- Holds a clear dome on the neck of a pool pump. The owner undoes it by hand to empty the basket below.
- Datum: the neck's top edge, on its axis; up is positive, in mm.
- Neck: 87.6 across, with a right-handed trapezoidal ridge 2 deep, 4 pitch, 30° included angle. It starts at -11 and runs up 2.3 turns.
- Dome: its flange, 87.3 across, lies on the neck from 0 to 4. Above that the body is 76 across at most.
- The collar goes on over the dome, past a side tube 52 across that ends 34 from the axis.
- Load: 1.5 bar under a 79.6 mm seal, about 750 N upward.
- Sun, chlorinated water. 30,000 a year.

It is a large nut with an inward lip. The opening has two limits: smaller than the dome's 87.3 mm flange, yet able to pass the side tube. The tube's corners lie 42.8 mm from the axis. With the collar moved 4.6 mm sideways they come to 39.3 mm, so an opening of 41 mm radius passes and still overlaps the flange by about 2.6 mm.

The lip is 7 mm thick. The collar is 99 mm across under its grip ribs and 29 mm high, which leaves over 3 mm of wall behind the thread. Spread round the thread, 750 N is a light load, so PP is strong enough. It must be a UV-stabilised grade, since plain PP turns brittle in the sun.

A 2 mm thread with such steep flanks won't strip off a core. The collar is therefore moulded with a plain bore, 0.3 mm larger in radius than the neck, and the thread is turned afterwards. A 5.7 mm relief under the lip lets the tool run out.

A wet hand slips on a smooth round of that size. The collar therefore has twelve grip ribs, 4 mm wide and 2 mm proud, which bring it to 103 mm across. They run up the outside to 1 mm below the bevel and narrow upward, so that they draw with the mould.

The model, in FreeCAD:

```python
"""Collar. z = 0 lies on the pump's axis; the neck's top edge is at z = 97."""

from math import ceil, radians, tan
import FreeCAD as App
import Part
from FreeCAD import Vector

DRAFT = 0.6
SLOPE = tan(radians(DRAFT))
WALL = 4
PITCH, THREAD_DEPTH, THREAD_ANGLE = 4, 2, 30  # trapezoidal thread
THREAD_PLAY, GROOVE_TIP, THREAD_LAG, RELIEF, RELIEF_LAND = 0.3, 1.5, 0.17, 6, 0.3  # a nut's groove lies a little higher than the ridge that it bears on
INLET_THREAD_R = 43.8
INLET_TOP = 97
INLET_THREAD_Y = 86
COLLAR_R, COLLAR_Y, COLLAR_H, COLLAR_BORE = 49.5, 79, 29, 41
GRIP_RIBS, GRIP_RIB_W, GRIP_RIB_H = 12, 4, 2  # for a wet hand
COLLAR_NUT = (INLET_THREAD_R, INLET_THREAD_Y, COLLAR_Y, INLET_TOP + WALL)
Z_AXIS = Vector(0, 0, 1)


def spun(profile):
    """A solid of revolution about z, from corners (r, z)."""
    points = [Vector(r, 0, z) for r, z in profile]
    return Part.Face(Part.makePolygon(points + points[:1])).revolve(Vector(), Z_AXIS, 360)


def thread(r, z, turns, pitch=PITCH, depth=THREAD_DEPTH, crest=GROOVE_TIP):
    """The ridge of a right-handed thread on radius r, from height z upward."""
    root = crest / 2 + (depth + 0.4) * tan(radians(THREAD_ANGLE / 2))
    path = Part.Wire(Part.makeHelix(pitch, pitch * turns, r).Edges)
    corners = [
        Vector(r - 0.4, 0, -root),
        Vector(r + depth, 0, -crest / 2),
        Vector(r + depth, 0, crest / 2),
        Vector(r - 0.4, 0, root),
    ]
    profile = Part.makePolygon(corners + corners[:1])
    return path.makePipeShell([profile], True, True).translated(Vector(0, 0, z))


def nut_bore(neck_r, z, mouth, floor):
    """The cored bore of a cap or nut."""
    r, depth = neck_r + THREAD_PLAY, floor - mouth
    return Part.makeCone(r + depth * SLOPE, r, depth, Vector(0, 0, mouth))


def groove_start(z, mouth):
    return z + THREAD_LAG - PITCH * ceil((z - mouth) / PITCH + 0.5)


def threaded(blank, neck_r, z, mouth, floor):
    """A cap or nut with its thread and relief. They are turned, since the moulds have no unscrewing cores"""
    r, start = neck_r + THREAD_PLAY, groove_start(z, mouth)
    turns = (floor - RELIEF / 2 - start) / PITCH
    nut = blank.cut(Part.makeCylinder(r + THREAD_DEPTH + 0.1, RELIEF - RELIEF_LAND, Vector(0, 0, floor - RELIEF)))
    for k in range(ceil(turns)):
        nut = nut.cut(thread(r, start + k * PITCH, min(1, turns - k)))
    return nut


def collar_blank():
    top = COLLAR_Y + COLLAR_H
    collar = spun([(COLLAR_BORE - 0.5, COLLAR_Y), (COLLAR_R, COLLAR_Y), (COLLAR_R - 0.3, top - 6), (COLLAR_R - 6, top), (COLLAR_BORE + 0.2, top)])
    height = COLLAR_H - 7  # to 1 mm below the bevel
    x, y = GRIP_RIB_H, GRIP_RIB_W / 2  # half of each rib's depth lies in the wall
    x2, y2 = x - height * SLOPE, y - height * SLOPE
    rib = Part.makeWedge(-x, 0, -y, -y2, -x2, x, height, y, y2, x2)
    rib.rotate(Vector(), Vector(1, 0, 0), 90)  # stand the wedge up along z
    rib.translate(Vector(COLLAR_R, 0, COLLAR_Y))
    ribs = [rib.rotated(Vector(), Z_AXIS, (k + 0.5) * 360 / GRIP_RIBS) for k in range(GRIP_RIBS)]
    return collar.multiFuse(ribs).removeSplitter().cut(nut_bore(*COLLAR_NUT))


result = threaded(collar_blank(), *COLLAR_NUT)
Part.show(result)
```
